Goals in a football table are counted with ten beads, each 23 mm long, on a level rail above the end wall, and a post is needed at each end of that rail. The wall's top is 25 mm wide MDF, banded. From the middle of the wall's top, the 8 mm rail lies 14 mm up and ends 136 mm to each side, and the beads need at least 25 mm of free run between the posts. Beads are flicked against the post, and hands brush over it during play. That makes 40,000 a year, used indoors.

The post holds the rail and stops the beads. It is moulded in ABS, 24 mm wide so that it stays on the 25 mm wall, 26 mm long and 29 mm high, with 6 mm rounded edges for passing hands.

Set with its centre 143 mm from the middle, it leaves 260 mm between posts. The beads take 230 mm, so 30 mm is free. The rail enters 6 mm through an 8.3 mm hole, and its end stops about 1 mm short of the boss in the middle, so it can't slip out of the other post.

One 4.2 mm screw goes straight down through the boss into the wall. Its head sinks in an 8.4 mm recess and clamps a 3 mm floor. The rest is hollow from below with 2 mm walls and 1° of draft, and only the rail's hole needs a slide in the mould.

The model, in CadQuery:

```python
"""Score post. The rail enters its -y face and ends at the screw's boss."""

import cadquery as cq

DRAFT = 1
SCREW_HOLE = 4.5
POST_W = 24
POST_L = 26
POST_H = 29
POST_WALL = 2
POST_FLOOR = 3
POST_BOSS_D = 12.6
POST_RECESS = 8.4
RAIL_HOLE = 8.3
RAIL_Z = 14


def block(width, length, height, radius):
    """A drafted block with round corners and a round top edge."""
    return (
        cq.Workplane("XY")
        .rect(width, length)
        .extrude(height, taper=DRAFT)
        .edges("not <Z")
        .fillet(radius)
    )


def post_room():
    room = block(POST_W - 2 * POST_WALL, POST_L - 2 * POST_WALL, POST_H - POST_WALL, 6 - POST_WALL)
    return room.cut(cq.Solid.makeCone(POST_BOSS_D / 2 - 0.4, POST_BOSS_D / 2, POST_H))


recess = cq.Solid.makeCone(
    POST_RECESS / 2, POST_RECESS / 2 + 0.3, POST_H, pnt=cq.Vector(0, 0, POST_FLOOR)
)
screw_hole = cq.Workplane("XY").circle(SCREW_HOLE / 2).extrude(POST_H)
rail_hole = (
    cq.Workplane("XZ", origin=(0, -POST_L / 2, RAIL_Z))
    .circle(RAIL_HOLE / 2)
    .extrude(-2 * POST_WALL)
)

post = (
    block(POST_W, POST_L, POST_H, 6)
    .cut(post_room())
    .cut(recess)
    .cut(screw_hole)
    .cut(rail_hole)
)

result = post
```
